The toggle turns a finger's push into the contact stroke of a one-pole changeover switch, swinging 32° one way to I and 40° the other to II, with off between. It turns in 4.2 mm bores in both halves of a 17.9 mm wide case, between bearing collars 5.3 and 14.2 mm from one outer face. Measured from the pivot at off, a 1.8 mm wire link hooks in 7.5 mm out, 35° below horizontal, and rises toward I; a greased, sprung wedge, its flanks sloping back 30° from square to its travel and its nib rounded to 1 mm radius, presses with about 30 N, 10 mm out along a line 55° below horizontal on the same side and 1.3 mm off that line toward the link, and must hold all three positions; the case's inside wall, 1.6 mm above, must end the swing. The lever stands out of the case, whose top is 3 mm above the pivot, takes a 40 N shove, and must couple to the next pole's lever and hub. We need 100,000 a year.

Bearing, crank, cam, stops and lever in one piece leave no joints to work loose, so I mould it in glass-filled PA6, parted under a 1.2 mm plate.

The hub is 4 mm, for 0.2 mm of play in its bores. The link's hole and the detent's cam share one nose on the drum, since their directions are only 20° apart. The cam has a notch between two crests for off; outside each crest a knee lets the wedge's flank drive the toggle on to its end.

Two 3.4 mm posts stand 8 mm from the pivot, turned so that one meets the wall at 32° and the other at 40°. A 40 N shove at the lever's tip, 10.8 mm out, loads a post with up to 54 N.

The lever is 2.9 mm thick and 14.2 mm wide, with a slot and grooves for a handle bar. A 2.2 mm bore through the hub takes a coupling pin. Pockets core the drum to even its walls.

The part in FreeCAD (millimetres):

```python
"""Toggle."""

import math
import FreeCAD as App
import Part
from FreeCAD import Vector

DRAFT, PLAY = 0.5, 0.2
MODULE = 17.9
FLOOR = 1
WALL = 1.4
MIDDLE = MODULE / 2
NOSE_TOP = 58
COLLAR_Z = 5.3
LEAD_IN = 0.4
PIVOT, THROW_I, THROW_II = (0, 55), 32, 40  # the crank nears dead centre at II, so it swings further that way
HUB_D, HUB_BORE, DRUM_R, DRUM_IN = 4, 2.2, 5.4, 4.4
PLATE_R, PLATE_Z, PLATE_T, PLATE_END = 12.3, 12.8, 1.2, 9.5
ORIGIN, UP = Vector(0, 0, 0), Vector(0, 0, 1)
HORN = App.Placement(Vector(-8.2, -6.9, 0), App.Rotation(UP, 33))
LEVER_W, LEVER_FROM, LEVER_TO, LEVER_LOW, LEVER_HIGH = 2.9, 6.4, 10.8, 1.8, 16
CRANK = 7.5
CRANK_AT = -35
LINK_D = 1.8
LINK_Z = 15.8
LINK_LEG = 8.5
PIN = (CRANK * math.cos(math.radians(CRANK_AT)), PIVOT[1] + CRANK * math.sin(math.radians(CRANK_AT)))
STOP_POSTS, STOP_REACH, STOP_D = [-THROW_I, 180 + THROW_II], 8, 3.4  # they meet the nose's wall at I and at II
DETENT_AT = -55
NIB_ASIDE = 1.3
CAM_R = 1
CREST_I, CREST_II = (9.8, -0.5), (9.3, 2.2)  # they flank 0, and the nib passes them with the contacts wide open
KNEE_I, KNEE_II = (9.3, -1.7), (8.3, 3.6)  # on these the wedge drives the contacts home
CAM = [(4.5, -2), KNEE_I, CREST_I, (8.5, NIB_ASIDE), CREST_II, KNEE_II, (4.5, 2)]


def inset(start, end, widen=False):
    """How far the draft moves a side inwards from one height to another."""
    d = math.tan(math.radians(DRAFT)) * abs(end - start)
    return -d if widen else d


def outline(points, r, z):
    """The wire at the height z that runs around the points at the distance r, with its outer corners round."""
    points = [Vector(x, y, z) for x, y in points]
    corners = []
    for before, p, after in zip(points[-1:] + points[:-1], points, points[1:] + points[:1]):
        a, b = (p - before).normalize(), (after - p).normalize()
        out_a, out_b = Vector(a.y, -a.x, 0), Vector(b.y, -b.x, 0)
        out = (out_a + out_b).normalize()
        if a.cross(b).z > 0:
            corners.append([p + out_a * r, p + out * r, p + out_b * r])
        else:
            corners.append([p + out * (r / out.dot(out_a))])
    edges = []
    for corner, following in zip(corners, corners[1:] + corners[:1]):
        if len(corner) == 3:
            edges.append(Part.Arc(*corner).toShape())
        edges.append(Part.LineSegment(corner[-1], following[0]).toShape())
    return Part.Wire(edges)


def drafted(points, r, start, end):
    """The outline extruded from one height to another, narrowing by the draft as it goes."""
    return Part.makeLoft([outline(points, r, start), outline(points, r - inset(start, end), end)], True, True)


def rib(x0, x1, y0, y1, end, start, widen=False):
    """A drafted block that stands on, or hangs from, the height start."""
    a, b, d = abs(x1 - x0) / 2, abs(y1 - y0) / 2, inset(start, end, widen)
    block = Part.makeWedge(-a, 0, -b, d - b, d - a, a, abs(end - start), b, b - d, a - d)
    block.rotate(ORIGIN, Vector(1, 0, 0), 90 if end > start else -90)
    block.translate(Vector((x0 + x1) / 2, (y0 + y1) / 2, start))
    return block


def boss(at, d, end, start, widen=False):
    return Part.makeCone(d / 2, d / 2 - inset(start, end, widen), abs(end - start),
                         Vector(at[0], at[1], start), Vector(0, 0, end - start))


def pin(at, d, end, start):
    """A boss with a lead-in at its free end."""
    plain = boss(at, d, end, start)
    return plain.makeChamfer(LEAD_IN, [e for e in plain.Edges if abs(e.CenterOfMass.z - end) < 0.01])


def on_stop(side, along):
    """A point of the flat that meets the inside of the nose at the end of the throw."""
    height = NOSE_TOP - WALL + math.tan(math.radians(DRAFT)) * (PLATE_Z - FLOOR) - PIVOT[1]
    turn = App.Rotation(UP, -THROW_I if side > 0 else THROW_II)
    return turn.multVec(Vector(side * along, height, PLATE_Z))


drum_z, top, centre = COLLAR_Z + PLAY, PLATE_Z + PLATE_T, (0, 0)

plate = Part.Face(Part.makePolygon([
    Vector(0, 0, PLATE_Z), Vector(-4.5, -2.8, PLATE_Z), on_stop(-1, 9.5), on_stop(-1, 14),
    Vector(-PLATE_R, -PLATE_R - 1, PLATE_Z), Vector(PLATE_END, -PLATE_R - 1, PLATE_Z),
    on_stop(1, 10.5), on_stop(1, 6.5), Vector(4, -2.4, PLATE_Z), Vector(0, 0, PLATE_Z),
])).extrude(Vector(0, 0, PLATE_T))
plate = plate.common(Part.makeCylinder(PLATE_R, PLATE_T, Vector(0, 0, PLATE_Z)))
plate = plate.makeFillet(1.2, [e for e in plate.Edges
                               if e.BoundBox.ZLength > PLATE_T / 2 and abs(e.CenterOfMass.x) > PLATE_END - 0.3])
plate = plate.cut(Part.makeCylinder(DRUM_IN, PLATE_T, Vector(0, 0, PLATE_Z)))

horn_r = 1.2
x, y = 4.4 / 2 - horn_r, 3.2 / 2 - horn_r
horn = [(-x, -y), (x, -y), (x, y), (-x, y)]
horn_top = Part.Face(outline(horn, horn_r, PLATE_Z)).extrude(Vector(0, 0, PLATE_T))
toggle = plate.fuse([s.transformed(HORN.toMatrix()) for s in (horn_top, drafted(horn, horn_r, PLATE_Z, 7))])
toggle = toggle.removeSplitter()

# Drum with the detent's cam and the stop posts, cored between its spokes
cam = drafted(CAM, CAM_R, PLATE_Z, drum_z).rotated(ORIGIN, UP, DETENT_AT)
drum = boss(centre, 2 * DRUM_R, drum_z, PLATE_Z).fuse(cam).removeSplitter()
posts = [boss((STOP_REACH, 0), STOP_D, FLOOR + PLAY, PLATE_Z).rotated(ORIGIN, UP, at) for at in STOP_POSTS]
toggle = toggle.fuse([drum] + posts).removeSplitter()
toggle = toggle.cut(boss((7.7, -0.4), 2.4, PLATE_Z, drum_z).rotated(ORIGIN, UP, DETENT_AT))

pocket_z = drum_z + 2.5
spokes = [rib(1, 5, -width / 2, width / 2, pocket_z, PLATE_Z, widen=True).rotated(ORIGIN, UP, at)
          for first, apart, width in ((45, 90, 2.6), (-125, 70, 1)) for at in (first, first + apart)]
pockets = boss(centre, 2 * DRUM_IN, pocket_z, PLATE_Z)
pockets = pockets.cut([boss(centre, HUB_D, pocket_z, PLATE_Z, widen=True)] + spokes)
toggle = toggle.cut(pockets)
toggle = toggle.cut([Part.makeCylinder(0.55, 2.5, Vector(3.7, 0, PLATE_Z - 2.5)).rotated(ORIGIN, UP, at)
                     for at in (45, 135)])
toggle = toggle.fuse([pin(centre, HUB_D, MODULE - PLAY, PLATE_Z), pin(centre, HUB_D, PLAY, drum_z)]).removeSplitter()
for z in (0, MODULE):
    toggle = toggle.cut(boss(centre, HUB_BORE, MIDDLE, z))  # for the pin that lines up the poles

# Lever, with a slot and two grooves for the handle bar that joins the poles
half, slot = LEVER_W / 2, (LEVER_TO - 3.3, LEVER_TO - 1)
toggle = toggle.fuse([rib(-half, half, y, LEVER_TO, z, PLATE_Z)
                      for y, z in ((5, drum_z), (LEVER_FROM, LEVER_LOW), (LEVER_FROM, LEVER_HIGH))]).removeSplitter()
toggle = toggle.cut([rib(-0.55, 0.55, *slot, PLATE_Z - 1, LEVER_HIGH)]
                    + [rib(s * 0.9, s * LEVER_W, *slot, 10.3, LEVER_LOW) for s in (-1, 1)])

toggle = toggle.cut([rib(-1.3, 1.3, -0.7, 0.7, 8.5, top).transformed(HORN.toMatrix())]
                    + [rib(*x, -6.4, -5.2, top - 0.4, top) for x in ((1.8, 3), (8.4, 11))])
toggle = toggle.cut([boss((-3.5, -6.8), 2.2, top - 0.15, top),
                     rib(-3.4, 0.7, -10.6, -8.8, top - 0.15, top)])  # ejector mark and panel
crank_pin = Vector(PIN[0], PIN[1] - PIVOT[1], top)
toggle = toggle.cut(Part.makeCylinder((LINK_D + PLAY) / 2, top - LINK_Z + LINK_LEG + 2 * PLAY, crank_pin, -UP))
toggle = toggle.cut(Part.makeCylinder(2.2, 0.3, crank_pin, -UP))

result = toggle.removeSplitter()
Part.show(result)
```
